Each of the two folding arms that spread a robot's catch net has a straight lower member, so 2,000 are needed a year. Measured along the member from the arm's pivot axis, it starts in a hub 28 mm across and 14 mm long, whose socket is bored to suit and has its floor at 9 mm; at the other end, 512 mm out, an upright of 8 mm steel tube continues in line with it and needs 20 mm of overlap. Joints are permanent and must not work loose. The pivot's friction puts up to 5 N m into the member's foot. The arm and its cloth weigh 8 N, acting about 360 mm out, and the member's end may sag by 3 mm at most.

The upright suggests the section: a 12 × 2 mm tube has an 8 mm bore, so the upright slides into it and no coupling is needed. The hub, 14 mm long, still has metal on both sides of a 12 mm socket.

S355 tube welds well to both neighbours. Its section modulus is π(12⁴ − 8⁴)/(32 × 12) = 136 mm³, so 5 N m gives 37 MPa. For sag, the second moment is 817 mm⁴, and 8 N at 360 mm lowers the end by about 1.2 mm, inside the limit of 3.

The piece is simply sawn to 502.6 mm. The top is drilled out to 8.1 mm for 21 mm, which trues the bore and leaves 1 mm beyond the upright's end. Powder coating waits until the whole arm is welded.

CAD program (CadQuery, mm):

```python
"""Spar. z = 0 is its foot, on the floor of the hub's socket, 9 mm out from the pivot axis; z runs toward the upright."""

import math

import cadquery as cq

PIVOT_X = 75
NET_Z = 19
NET_HUB_SEAT = 9
SPAR_D, SPAR_WALL, SPAR_TOP, SPAR_LAP = 12, 2, (50, 530), 20  # SPAR_TOP: the top end with the arm folded, as x from the robot's middle and height above the ground; PIVOT_X and NET_Z give the pivot likewise
UPRIGHT_D = 8
UPRIGHT_SOCKET = UPRIGHT_D + 0.1
SPAR_L = math.hypot(SPAR_TOP[0] - PIVOT_X, SPAR_TOP[1] - NET_Z) - NET_HUB_SEAT


def make_sleeve(outside, bore, length):
    return cq.Workplane("XY").circle(outside / 2).circle(bore / 2).extrude(length)


spar = (
    make_sleeve(SPAR_D, SPAR_D - 2 * SPAR_WALL, SPAR_L)
    .copyWorkplane(cq.Workplane("XY", origin=(0, 0, SPAR_L)))
    .circle(UPRIGHT_SOCKET / 2)
    .cutBlind(-(SPAR_LAP + 1))
)

result = spar
```
